Design the fixed pole of a starter solenoid. It attracts the plunger, stops it, and closes the flux path to the case. Take z = 0 at the case's shoulder, positive toward the contacts.
- Case: 57.0 mm seat, whose mouth will be staked inward over the part's rear edge.
- Plunger: 29.0 mm, with a 13 mm well and 528 mm² of iron. It stops at z = −8 after 13 mm of travel, pulled with 700 N; its end can be hollowed to suit. Pull at the start matters most.
- Guide tube round the pole: 29.2 mm bore.
- Return spring, 12 mm outside: seat at z = −14.
- Brass switch pin: 4.9 mm shank; its 10 mm collar rests at z = −6, followed by a spring and an 11.4 mm bush.
- Coil lead tubes: 5.6 mm, at (−10, ±18).
- Cap: stands at z = 5; its 7.6 mm pegs at (12.5, ±14.5) bring torque.
- 50,000 a year.

Pull across a 13 mm gap decides the front. A flat pole leaves the whole gap open, so I add a cone, 20 mm tapering to 14 mm over 6 mm, which reaches toward the plunger. Its tip seats the return spring. The flat ring round the cone, at z = −8, takes the blow.

The material is low-carbon steel, C10C, cold forged, annealed, turned and zinc plated. The pole is 29.0 mm, 0.2 mm under the tube's bore. The disc is 57.05 mm, a press fit, and 5 mm thick. At the pole's root that is π × 29 × 5 = 455 mm², less than the plunger's iron; I accept this narrow place to keep the solenoid short.

A 13 mm recess from the rear, 11 mm deep, houses the pin's collar and spring and leaves an 8 mm long guide of 5 mm bore. The lead holes are 6 mm and the peg holes 8 mm. A 0.8 mm rear chamfer gives the staked steel something to grip.

The model, in FreeCAD:

```python
"""Core."""

import FreeCAD as App
import Part
from FreeCAD import Vector

BREAK = 0.4  # chamfers and roots of turned steps
SEAT_D = 57
PRESS = 0.05  # interference of the core in the case before plating
SLEEVE_D, SLEEVE_T = 30, 0.4  # tube as drawn
SLEEVE_BORE = SLEEVE_D - 2 * SLEEVE_T
CORE_D, CORE_T = SEAT_D + PRESS, 5
POLE_D, POLE_H = SLEEVE_BORE - 0.2, 8
CONE_D, CONE_TIP_D, CONE_H = 20, 14, 6
RECESS_D, RECESS_DEPTH, GUIDE_D = 13, 11, 5
LEAD_X, LEAD_Y, LEAD_HOLE = -10, 18, 6
LEADS = [(LEAD_X, LEAD_Y), (LEAD_X, -LEAD_Y)]  # to terminal 50, to the motor stud
KEY_X = 12.5
KEY_Y = 14.5
KEY_HOLE = 8
KEYS = [(KEY_X, KEY_Y), (KEY_X, -KEY_Y)]
CORE_EDGE = 0.8


def corners(body, *points):
    """Circular edges of a turned body, each given by its radius and height."""
    circles = [edge for edge in body.Edges if isinstance(edge.Curve, Part.Circle)]
    return [
        edge for edge in circles
        if any(abs(edge.Curve.Radius - r) < 1e-3 and abs(edge.Curve.Center.z - z) < 1e-3 for r, z in points)
    ]


tip, floor = -POLE_H - CONE_H, CORE_T - RECESS_DEPTH
profile = [(0, tip), (CONE_TIP_D / 2, tip), (CONE_D / 2, -POLE_H), (POLE_D / 2, -POLE_H), (POLE_D / 2, 0), (CORE_D / 2, 0),
           (CORE_D / 2, CORE_T), (RECESS_D / 2, CORE_T), (RECESS_D / 2, floor), (0, floor), (0, tip)]
outline = Part.makePolygon([Vector(r, 0, z) for r, z in profile])
core = Part.Face(outline).revolve(Vector(0, 0, 0), Vector(0, 0, 1), 360)
core = core.makeChamfer(BREAK, corners(core, (POLE_D / 2, -POLE_H), (CORE_D / 2, 0)))
core = core.makeChamfer(CORE_EDGE, corners(core, (CORE_D / 2, CORE_T)))
core = core.makeFillet(BREAK, corners(core, (POLE_D / 2, 0), (RECESS_D / 2, floor)))

holes = [
    Part.makeCylinder(diameter / 2, CORE_T - tip, Vector(x, y, tip))
    for diameter, points in ((GUIDE_D, [(0, 0)]), (LEAD_HOLE, LEADS), (KEY_HOLE, KEYS))
    for x, y in points
]
core = core.cut(holes)

result = core
Part.show(result)
```
